- Locks a telescopic strut at any length, by hand, on a machine that lifts a patient's leg.
- Outer tube: 19.05 mm outside diameter, cut square. The part stays on its end for good.
- Inner tube: 15.875 mm, stainless. It slides 140 mm when free, and has 0.4 mm of play in the outer tube, so it rocks a little at every stroke of the machine.
- Holding force: 400 N along the strut, mostly pushing the inner tube inward.
- A bought hand knob with an M6 stud, 30 mm long, does the tightening. Its plastic hub bears on the part with a flat face 18.7 mm across. Reckon with 1 N m from a nurse's hand. It may sit on either side, for left and right struts.
- Wiped with disinfectant.
- Needed: 600 a year.

Gripping the inner tube all round holds it without denting it, so this is a slit ring joined to a socket. It is milled from 6061-T6 and anodised black.

The socket, bored 19.1 mm and 14 mm deep, is bonded on the outer tube. The bore then steps down to 16 mm, and this shoulder rests on the tube's end, so the leg's load doesn't hang on the adhesive.

The ring is 18 mm long. Its screw passes 16 mm above the axis, and the ring flexes about 10 mm below it, so the tube is squeezed with 26 / 10 of the screw's pull. The bore is 0.125 mm wider than the tube, and bending the ring shut takes about 120 N of the screw's pull first. If the knob's hub rubbed straight on the ring, at a radius of about 7 mm and with friction of 0.15 there and in the thread, 1 N m would pull only about 590 N. With friction of 0.12 on both sides of the tube, 2 x 0.12 x 2.6 x (590 - 120) makes roughly 290 N: 110 N short of the 400 needed. So a PTFE washer, 19 mm across and 0.5 mm thick with a 6.4 mm hole, goes on the stud under the hub. With friction of 0.08 there the screw pulls about 840 N, and 2 x 0.12 x 2.6 x (840 - 120) makes roughly 450 N, which I reckon with until it is tested. With the screw 2 mm lower it would be about 410, which leaves too little to spare. The 8.7 mm hole takes a clinch nut from either side.

A cross slit frees the ring from the socket down to a spine 3.5 mm thick. The spine bends as the tube rocks, so the slit ends in a 6 mm round hole, not a notch.

The model, in build123d:

```python
"""Strut collar. A socket on the strut's mouth and a slit ring, joined by a spine below. The knob draws the ring shut round the slide; its nut goes in from either side."""

from math import radians, tan
from build123d import *

PINCH_D, PINCH_SOCKET, PINCH_X, PINCH_BORES = 23, 14, (3, 21), (19.1, 16)  # the strut's collar, from the tube's mouth
PINCH_SLIT, PINCH_SPINE, PINCH_TOP, PINCH_R, PINCH_HOLE = 1.6, -7.5, 25, 8, 8.7
PINCH_RELIEF = 6  # the cross slit ends in a round hole, so that the spine flexes with the slide's play without a notch
PINCH_ROOT = (PINCH_X[0] - PINCH_SLIT + PINCH_RELIEF / 2, PINCH_SPINE + PINCH_RELIEF / 2)
PINCH_SCREW = (sum(PINCH_X) / 2, 16)  # with a PTFE washer of 19 x 0.5 under the knob's hub, 1 N m holds about 450 N
CUT = Mode.SUBTRACT


def rod(d, start, end, at=((0, 0),), plane=Plane.XY, mode=Mode.ADD):
    """Cylinders square to a plane, from start to end."""
    with Locations(*[plane.location * Pos(*p, (start + end) / 2) for p in at]):
        Cylinder(d / 2, abs(end - start), mode=mode)


def bore(d, start, end, at=((0, 0),), plane=Plane.XY):
    rod(d, start, end, at, plane, CUT)


def slab(xs, ys, zs, mode=Mode.ADD):
    with Locations((sum(xs) / 2, sum(ys) / 2, sum(zs) / 2)):
        Box(abs(xs[1] - xs[0]), abs(ys[1] - ys[0]), abs(zs[1] - zs[0]), mode=mode)


def outline(corners, plane=Plane.XY):
    """A polygon; a corner with a third number is rounded to that radius."""
    clockwise = sum(a[0] * b[1] - a[1] * b[0] for a, b in zip(corners, [*corners[1:], corners[0]])) < 0
    face = Face(Wire.make_polygon([c[:2] for c in (corners[::-1] if clockwise else corners)]))
    for x, y, r in (c for c in corners if len(c) == 3):
        face = face.fillet_2d(r, [face.vertices().sort_by_distance((x, y, 0))[0]])
    return plane * face


def pillar(d, root, tip, at=((0, 0),), draft=1, plane=Plane.XY, mode=Mode.ADD):
    """Drafted round bosses or cores, d across at the root."""
    small = d - 2 * abs(tip - root) * tan(radians(draft))
    with Locations(*[plane.location * Pos(*p, (root + tip) / 2) for p in at]):
        Cone(*((d / 2, small / 2) if tip > root else (small / 2, d / 2)), abs(tip - root), mode=mode)


(start, end), r = PINCH_X, PINCH_D / 2
with BuildPart() as part:
    rod(PINCH_D, -PINCH_SOCKET, end, plane=Plane.YZ)
    extrude(outline([(start, 0), (end, 0), (end, PINCH_TOP, PINCH_R), (start, PINCH_TOP, PINCH_R)], Plane.XZ), r, both=True)
    bore(PINCH_BORES[0], -PINCH_SOCKET, 0, plane=Plane.YZ)
    bore(PINCH_BORES[1], 0, end, plane=Plane.YZ)
    for d, x, inward in zip(PINCH_BORES, (-PINCH_SOCKET, end), (1, -1)):
        pillar(d + 1, x, x + inward, draft=45, plane=Plane.YZ, mode=CUT)
    bore(PINCH_HOLE, -r, r, [PINCH_SCREW], Plane.XZ)
    slab((start - PINCH_SLIT, start), (-PINCH_D, PINCH_D), (PINCH_ROOT[1], PINCH_TOP), CUT)
    bore(PINCH_RELIEF, -r, r, [PINCH_ROOT], Plane.XZ)
    slab((-PINCH_SOCKET, end), (-PINCH_SLIT / 2, PINCH_SLIT / 2), (0, PINCH_TOP), CUT)

result = part.part
```
